This housing joins a robot's lower arm to its forearm and rides on the moving arm; 1,500 a year. Datum: the elbow axis, at the robot's middle plane. On that axis, 104 to the left, sits a reducer with a 360 body and 24 M12 on a 384 circle. Its motor faces it from 45 left, with a 125 spigot and four M12 on a 157 square. The forearm's axis runs forward, 260 above. Its flange meets the housing 322 forward, with a 180 spigot, 29 long, and sixteen M12 and one 10 mm spring pin on a 262 circle. Three motors with 110 spigots, and four M10 each on a 116.6 square, face forward at 150, each 102 from the forearm's axis: upper left, upper right and lower right. Their pinions drive wheels up to 156 across on that axis, in grease. A 35 mm harness enters from the left. A plate with the tool's sockets closes a window in the front, its middle 40 right of the datum and 22 above, with four M6 at 136 × 116. The elbow drive peaks at 13,500 N m.

Five machines meet here on axes at right angles, with gear rooms between them. That calls for one cored casting. Since the arm has to carry it, I choose A356, and sand moulds suit 1,500 a year at this size.

The reducer's bore and the elbow motor's lie on one axis from opposite sides, with a shaft seal's bore between them to keep the grease in. The three motor faces share one plane, so one setting mills them all. Behind each spigot a round boss holds the pinion's pocket, and all three pockets open into a 172 room for the wheels. The harness gets its own duct on the left, outside the grease.

Threads in aluminium limit the screws to 85 N m, about 35 kN each in M12. The elbow motor's four M12 reach only 15 deep and take no more than 60 N m. If the whole drive torque reached the forearm's flange, the worst screw would see 4 × 13,500 / (16 × 0.262) = 12.9 kN. At the reducer, friction of 0.15 holds 24 × 35 × 0.192 × 0.15 = 24 kN m.

CAD program (CadQuery, mm):

```python
"""Elbow casing."""

import math
import cadquery as cq

ELBOW_RISE = 260
STOCK = 3  # left on a casting's faces for machining
RIM_BREAK = 1  # what facing leaves of the chamfer that is cast on a flange's rim
UP = (0, 0, 1)
LEFT = (0, -1, 0)
RIGHT = (0, 1, 0)
FRONT = (-1, 0, 0)
REAR = (1, 0, 0)
PITCH = {4: 0.7, 5: 0.8, 6: 1, 8: 1.25, 10: 1.5, 12: 1.75, 16: 2, 20: 2.5, 24: 3, 33: 2}
CLOCK_PIN = (10, 24)
CORD_ROOM = 4
CORD_DEPTH = 2.4
MAIN_MOTOR = dict(side=194, length=330, cap=62, spigot=125, bolts=78.5, screw=12, shaft=32, shoulder=10, tip=70, key=40)
WRIST_MOTOR = dict(side=142, length=216, cap=50, spigot=110, bolts=58.3, screw=10, shaft=24, shoulder=10, tip=50, key=32)
SPIGOT_HIGH = 8


def polar(radius, angle, centre=(0, 0)):
    return (centre[0] + radius * math.cos(math.radians(angle)), centre[1] + radius * math.sin(math.radians(angle)))


def circle(count, radius, start=0.0, centre=(0, 0)):
    return [polar(radius, start + 360 * k / count, centre) for k in range(count)]


def corners(width, height, centre=(0, 0)):
    return [(centre[0] + i * width / 2, centre[1] + j * height / 2) for i, j in ((-1, -1), (1, -1), (1, 1), (-1, 1))]


def oblong(u0, u1, v0, v1, radius=0):
    return [(u0, v0, radius), (u1, v0, radius), (u1, v1, radius), (u0, v1, radius)]


def on_x(x, spots):
    return [(x, u, v) for u, v in spots]


def on_y(y, spots):
    return [(u, y, v) for u, v in spots]


def facing(at, way):
    """The plane at a point that looks along way."""
    return cq.Plane(origin=at, xDir=RIGHT if abs(way[0]) > 1e-6 else REAR, normal=way)


def outline(work, points):
    """A closed wire through points (u, v), or (u, v, radius) where the corner is round."""
    ends = []
    for before, here, after in zip([points[-1], *points], points, [*points[1:], points[0]]):
        tip, radius = cq.Vector(*here[:2]), here[2] if len(here) > 2 else 0
        if not radius:
            ends.append((tip,))
            continue
        back, on = (cq.Vector(*before[:2]) - tip).normalized(), (cq.Vector(*after[:2]) - tip).normalized()
        half = back.getAngle(on) / 2
        leg = radius / math.tan(half)
        ends.append((tip + back * leg, tip + (back + on).normalized() * (radius / math.sin(half) - radius), tip + on * leg))
    last = ends[0][-1]
    work = work.moveTo(last.x, last.y)
    for corner in [*ends[1:], ends[0]]:
        if (corner[0] - last).Length > 1e-6:
            work = work.lineTo(corner[0].x, corner[0].y)
        if len(corner) == 3:
            work = work.threePointArc((corner[1].x, corner[1].y), (corner[2].x, corner[2].y))
        last = corner[-1]
    return work.close()


def slab(points, work, height, edge=0):
    """An outline extruded from a workplane, its two rims rounded."""
    solid = outline(work, points).extrude(height)
    return solid.faces(cq.selectors.ParallelDirSelector(work.plane.zDir)).edges().fillet(edge) if edge else solid


def slab_x(points, x0, x1, edge=0):
    return slab(points, cq.Workplane("YZ", origin=(x0, 0, 0)), x1 - x0, edge)


def slab_y(points, y0, y1, edge=0):
    return slab(points, cq.Workplane("XZ", origin=(0, y1, 0)), y1 - y0, edge)


def slab_z(points, z0, z1, edge=0):
    return slab(points, cq.Workplane("XY", origin=(0, 0, z0)), z1 - z0, edge)


def faced_rim(radius, face, stock):
    """Two points of a section, outer one first: the chamfer cast on a rim whose face loses that much stock."""
    return [(radius, face - math.copysign(RIM_BREAK, stock)), (radius - abs(stock) - RIM_BREAK, face + stock)]


def spun(profile, at=(0, 0, 0), way=UP):
    """A section of points (radius, height) revolved about way."""
    solid = outline(cq.Workplane("XZ"), profile).revolve(360, (0, 0, 0), (0, 1, 0))
    return cq.Workplane(obj=solid.val().moved(cq.Location(facing(at, way))))


def rod(d, start, end, at=(0, 0, 0), way=UP, edge=0):
    return spun([(0, start), (d / 2, start, edge), (d / 2, end, edge), (0, end)], at, way)


def rod_x(d, x0, x1, spot=(0, 0), edge=0):
    return rod(d, x0, x1, (0, *spot), REAR, edge)


def rod_y(d, y0, y1, spot=(0, 0), edge=0):
    return rod(d, y0, y1, (spot[0], 0, spot[1]), RIGHT, edge)


def rod_z(d, z0, z1, spot=(0, 0), edge=0):
    return rod(d, z0, z1, (*spot, 0), UP, edge)


def group(pieces):
    """Several bodies on one stack."""
    return cq.Workplane().newObject([solid for piece in pieces for solid in piece.solids().vals()])


FACE_CORNER, LEAD_IN = 32, 0.8


def facing_cut(points, way, size, depth=STOCK + 1):
    """A flat seat, round or (width, height), cleared depth above the points."""
    return ("face", points, way, size, depth)


def bore(points, way, d, depth):
    """A fitting bore with a lead-in."""
    return ("bore", points, way, d, depth)


def cord_step(points, way, d):
    return ("step", points, way, d, CORD_DEPTH)


def drill(points, way, d, depth):
    return ("drill", points, way, d, depth)


def tap(points, way, d, depth):
    return ("tap", points, way, d, depth)


def pin_hole(points, way):
    return drill(points, way, CLOCK_PIN[0], CLOCK_PIN[1] / 2 + 1)


def cutter(kind, size, depth):
    """What a feature takes away, at the origin."""
    if kind == "face":
        return slab_z([(*c, FACE_CORNER) for c in corners(*size)], 0, depth) if isinstance(size, tuple) else rod_z(size, 0, depth)
    r, top = size / 2, 1
    if kind == "step":
        return spun([(0, top), (r + CORD_ROOM, top), (r + CORD_ROOM, -depth), (r + LEAD_IN, -depth), (r, -depth - LEAD_IN), (0, -depth - LEAD_IN)])
    if kind == "bore":
        return spun([(0, top), (r + LEAD_IN, top), (r + LEAD_IN, 0), (r, -LEAD_IN), (r, -depth), (0, -depth)])
    if kind == "tap":
        minor, floor = r - PITCH[size] / 2, -depth - 2 * PITCH[size]
        return spun([(0, top), (r, top), (r, -depth), (minor, -depth), (minor, floor), (0, floor)])
    return rod_z(size, -depth, top)


def machine(part, cuts):
    """Takes the features out of a part."""
    for kinds in (("face",), ("bore",), ("step",), ("drill", "tap")):
        tools = []
        for kind, points, way, size, depth in cuts:
            if kind in kinds:
                tool = cutter(kind, size, depth).val()
                tools += [tool.moved(cq.Location(facing(p, way))) for p in points]
        part = part.cut(cq.Workplane().newObject(tools))
    return part


TRUNK_CLIP = 36
CLIP_TAB = 16
MAIN_BODY = 360
MAIN_FLANGE_FROM = 30
MAIN_MOTOR_GAP = 29
MAIN_BOLTS = 192
MAIN_SEAL = (48, 68, 10)
J3_BACK = -74
MOTOR_THREAD = 18  # blind, so that no motor screw opens into a grease room
MAIN_MOTOR_SCREWS = corners(2 * MAIN_MOTOR["bolts"], 2 * MAIN_MOTOR["bolts"])
GREASE_GAP = 2
MOTOR_WALL, CASING_FRONT, FORE_AXIS = -150, -322, (0, ELBOW_RISE)
WRIST_MODULE, WRIST_TEETH = 2, {4: (26, 76), 5: (26, 76), 6: (35, 67)}  # pinion, wheel
PINION_REACH = WRIST_MODULE * sum(WRIST_TEETH[4]) / 2
PINION_POCKETS, PINION_BOSSES = {4: (70, 111), 5: (70, 83), 6: (82, 80)}, {4: 128, 5: 102, 6: 102}  # across and deep, from the motors' faces; each pocket ends inside its boss
WRIST_MOTOR_SPOTS = {axis: polar(PINION_REACH, angle, FORE_AXIS) for axis, angle in ((4, 135), (5, 45), (6, -45))}
WRIST_MOTOR_SCREWS = corners(2 * WRIST_MOTOR["bolts"], 2 * WRIST_MOTOR["bolts"])
FORE_PILOT, FORE_SPIGOT, FORE_BOLTS = 180, 29, 131
FORE_SCREWS = circle(16, FORE_BOLTS, 11.25)
J3_SEAT, J3_MOTOR_SEAT, CASING_RIGHT, DUCT_FACE, BOX_FRONT = J3_BACK - MAIN_FLANGE_FROM, J3_BACK + MAIN_MOTOR_GAP, 138, -160, -321
TOOL_PLATE_AT = (40, 22)
TOOL_PLATE_SCREWS = corners(136, 116)
CASING_NIPPLES, J3_DRAIN = [(-205, 335), (-215, 190)], (0, J3_MOTOR_SEAT - 8, -135)  # the lower nipple comes out to let the gear room's old grease go
DUCT_WINDOW = (-288, -226, 204, 292)
ELBOW_CLIP = (-138, -125, 200)
WALL_PADS = [(-164, 376), (-164, 144)]
LEAD_GUARD_SCREWS = [(-184, 78), (-184, -2)]
CASING_CUTS = [
    facing_cut([(CASING_FRONT, *FORE_AXIS)], FRONT, 304), bore([(CASING_FRONT, *FORE_AXIS)], FRONT, FORE_PILOT, FORE_SPIGOT + 3), cord_step([(CASING_FRONT, *FORE_AXIS)], FRONT, FORE_PILOT),
    tap(on_x(CASING_FRONT, [(u, ELBOW_RISE + v) for u, v in FORE_SCREWS]), FRONT, 12, 26), tap(on_x(BOX_FRONT, [(TOOL_PLATE_AT[0] + u, TOOL_PLATE_AT[1] + v) for u, v in TOOL_PLATE_SCREWS]), FRONT, 6, 16),
    facing_cut([(MOTOR_WALL, 0, 334)], REAR, (340, 190)), facing_cut([(MOTOR_WALL, 76, 190)], REAR, (190, 190)),
    bore(on_x(MOTOR_WALL, WRIST_MOTOR_SPOTS.values()), REAR, WRIST_MOTOR["spigot"], SPIGOT_HIGH + 1), cord_step(on_x(MOTOR_WALL, WRIST_MOTOR_SPOTS.values()), REAR, WRIST_MOTOR["spigot"]),
    tap([(MOTOR_WALL, y + u, z + v) for y, z in WRIST_MOTOR_SPOTS.values() for u, v in WRIST_MOTOR_SCREWS], REAR, 10, 18),
    facing_cut([(0, J3_SEAT, 0)], LEFT, 420, 12), bore([(0, J3_SEAT, 0)], LEFT, MAIN_BODY, MAIN_FLANGE_FROM + 1), cord_step([(0, J3_SEAT, 0)], LEFT, MAIN_BODY), tap(on_y(J3_SEAT, circle(24, MAIN_BOLTS)), LEFT, 12, 32),
    tap(on_y(DUCT_FACE, [(-296, 325), (-178, 328), (-200, 295), (-205, 218), (-180, 200), (-299, 288), (-299, 208)]), LEFT, 6, 8),
    facing_cut([(0, J3_MOTOR_SEAT, 0)], RIGHT, (216, 216)), bore([(0, J3_MOTOR_SEAT, 0)], RIGHT, MAIN_MOTOR["spigot"], SPIGOT_HIGH + 1), cord_step([(0, J3_MOTOR_SEAT, 0)], RIGHT, MAIN_MOTOR["spigot"]),
    bore([(0, J3_MOTOR_SEAT - SPIGOT_HIGH - 1, 0)], RIGHT, MAIN_SEAL[1], 12), tap(on_y(J3_MOTOR_SEAT, MAIN_MOTOR_SCREWS), RIGHT, 12, MOTOR_THREAD), tap([J3_DRAIN], RIGHT, 12, 21),
    tap(on_y(CASING_RIGHT + 5, [(x, z) for x in (-275, -205) for z in (78, -32)]), RIGHT, 10, 18), tap(on_y(CASING_RIGHT + 5, [(x, z) for x in (-252, -184) for z in (78, -32)]), RIGHT, 6, 12), tap(on_y(150, CASING_NIPPLES), RIGHT, 6, 46),
    tap(on_y(CASING_RIGHT + 5, LEAD_GUARD_SCREWS[1:]), RIGHT, 6, 12), tap(on_y(152, WALL_PADS), RIGHT, 6, 10),
    tap([(-215, 0, 430)], UP, 10, 16), tap([(-303, 0, 422)], UP, 8, 14), tap([(ELBOW_CLIP[0], ELBOW_CLIP[1] + TRUNK_CLIP / 2 + CLIP_TAB, ELBOW_CLIP[2])], UP, 8, 15),
    pin_hole([(CASING_FRONT, FORE_BOLTS, ELBOW_RISE)], FRONT)]


def elbow_casing_casting():
    casing = (
        spun([(0, CASING_FRONT - STOCK), *faced_rim(148, CASING_FRONT, -STOCK)[::-1], (148, -290, 5), (132, -284, 6), (134, -170), (0, -170)], (0, *FORE_AXIS), REAR)
        .union(slab_x([(-148, 190, 10), (-148, 408, 14), (148, 408, 14), (148, 112, 14), (-100, 112, 5), (-100, 190, 5)], -176, MOTOR_WALL - 3, 2))
        .union(slab_x([(-145, 259, 12), (-145, 405, 14), (145, 405, 14), (145, 115, 14), (-1, 115, 12), (-1, 259, 8)], -170, MOTOR_WALL + STOCK))  # seat of the wrist motors
        .union(group([rod_x(128, MOTOR_WALL - PINION_BOSSES[axis], -170, spot, 22) for axis, spot in WRIST_MOTOR_SPOTS.items()]))
        .union(slab_y([(BOX_FRONT, -58, 10), (-100, -150, 8), (-100, -128, 8), (-160, -70, 20), (-160, 250, 10), (BOX_FRONT, 250, 10)], -98, CASING_RIGHT, 7))
        .union(slab_y([(-200, -85), (-90, -185), (0, 0), (-60, 200), (-200, 186)], -96, J3_MOTOR_SEAT - 9))
        .union(spun([(0, J3_SEAT - STOCK), *faced_rim(209, J3_SEAT, -STOCK)[::-1], (209, J3_MOTOR_SEAT - 16, 10), (160, J3_MOTOR_SEAT - 8, 20), (0, J3_MOTOR_SEAT - 8)], way=RIGHT))
        .union(slab_y([(*c, 18) for c in corners(196, 196)], J3_MOTOR_SEAT - 15, J3_MOTOR_SEAT + STOCK))
        .union(slab_y(oblong(-310, -161, 186, 346, 8), DUCT_FACE, -60, 4))  # harness duct
        .union(slab_z(oblong(-170, ELBOW_CLIP[0] + 13, -138, -76, 6), ELBOW_CLIP[2] - 20, ELBOW_CLIP[2]))  # ledge of the harness's clip
        .union(group([slab_y(oblong(-298, -172, z - 14, z + 14, 13), CASING_RIGHT - 8, CASING_RIGHT + 5, 2) for z in (78, -32)]))
        .union(group([rod_y(28, 90, 150, spot, 3) for spot in CASING_NIPPLES] + [rod_z(28, 370, 430, (-215, 0), 3), slab_z(oblong(-319, -284, -22, 22, 8), 380, 422, 3), slab_z(oblong(-252, -168, -26, 26, 10), 370, 414, 4)]))
        .union(group([slab_y(oblong(x - 10, x + 10, z - 14, z + 14, 4), 140, 152, 1.5) for x, z in WALL_PADS] + [rod_y(26, CASING_RIGHT - 8, CASING_RIGHT + 5, LEAD_GUARD_SCREWS[1], 2)]))
        .union(group([rod_x(28, -188, -170, (y + WRIST_MOTOR["bolts"], z + v), 7) for y, z in (WRIST_MOTOR_SPOTS[5], WRIST_MOTOR_SPOTS[6]) for v in (-WRIST_MOTOR["bolts"], WRIST_MOTOR["bolts"])]))  # bosses behind the motors' screws
    )
    return (
        casing
        .cut(group([rod_x(172, -330, -177, FORE_AXIS), rod_x(22, -180, -172, FORE_AXIS)]))  # gear room
        .cut(group([room for axis, (d, depth) in PINION_POCKETS.items() for spot in [WRIST_MOTOR_SPOTS[axis]]
                    for room in (rod_x(d, MOTOR_WALL - depth, -140, spot), rod_x(44, MOTOR_WALL - PINIONS[axis]["end"] - 15, -140, spot))]))  # for the pinions, and for their washers and screws
        .cut(slab_y([(-302, -46, 8), (-140, -110), (-140, 98), (-190, 98, 8), (-190, 112, 6), (-302, 112, 8)], -38, CASING_RIGHT - 14))
        .cut(group([slab_y(oblong(-288, -190, 90, 236, 8), -38, CASING_RIGHT - 14).cut(rod_x(200, -300, -180, FORE_AXIS)).cut(rod_x(132, -246, -180, WRIST_MOTOR_SPOTS[6])),
                    slab_y(oblong(-302, -224, -30, 150, 8), -84, -30)]))
        .cut(slab_x([(*c, 10) for c in corners(116, 96, TOOL_PLATE_AT)], -330, -295))
        .cut(group([slab_y(oblong(*DUCT_WINDOW, 8), DUCT_FACE - 5, -112), slab_x(oblong(-149, -100, 200, 256, 8), -280, -140)]))
        .cut(group([rod_y(MAIN_BODY - 6, -120, J3_BACK + GREASE_GAP), rod_y(54, -90, 0)]))
    )


WHEELS = {axis: dict(module=WRIST_MODULE, teeth=WRIST_TEETH[axis][1], start=start, end=start + 20) for axis, start in ((4, 86), (5, 58), (6, 30))}
PINIONS = {axis: dict(module=WRIST_MODULE, teeth=WRIST_TEETH[axis][0], start=wheel["start"] - 2, end=wheel["end"] + 2) for axis, wheel in WHEELS.items()}
blank = elbow_casing_casting()

result = machine(blank, CASING_CUTS)
```
